Sheet covers 1.5 mm thick must stand 12 mm above the steel beams of the side belts, so that a flat sliding blade can pass underneath. M5 button screws go down through the cover into blind rivet nuts in the beam. Each nut is flush with the beam's face and 7 mm across. The blade's edge passes 13 mm from the axis of the nearest screw.

Provide the piece that holds the distance at each screw. It carries the light cover and the screw's clamping force, about 5 kN. Twelve are needed for the covers. Four more hold the panel in the control cabinet at the same distance on M5 screws, so one piece should serve both. That makes 1,920 a year, dry and indoors.

A plain tube on the screw does the job, and one length serves both places. It is 12 mm long, the distance asked for, with a 5.5 mm hole for M5.

The outside diameter has two limits. It must reach well past the 7 mm rivet nut: if the post stood on the nut alone, only the nut's grip would hold it to the beam. It must also stay inside the 13 mm to the blade. At 12 mm the tube bears on more than 2 mm of beam all round the nut and leaves 7 mm to the blade.

With its outer edges broken by 0.3 mm, each end has π/4 x (11.4² - 5.5²) = 78 mm², so 5 kN gives 64 MPa, about a quarter of what 6061-T6 bears before it yields. Aluminium needs no plating indoors, and short posts turn and part off quickly from bar.

CAD program (CadQuery, mm):

```python
"""Cover post."""

import cadquery as cq

CLEAR = {3: 3.4, 4: 4.5, 5: 5.5, 6: 6.6, 8: 9, 10: 11, 12: 13}  # clearance holes, ISO 273
COVER_RISE = 12

outside = 12
inside = CLEAR[5]
length = COVER_RISE

result = (
    cq.Workplane("XY")
    .circle(outside / 2)
    .extrude(length)
    .edges("%CIRCLE")
    .chamfer(0.3)
    .faces(">Z")
    .workplane(origin=(0, 0, length))
    .hole(inside)
)
```
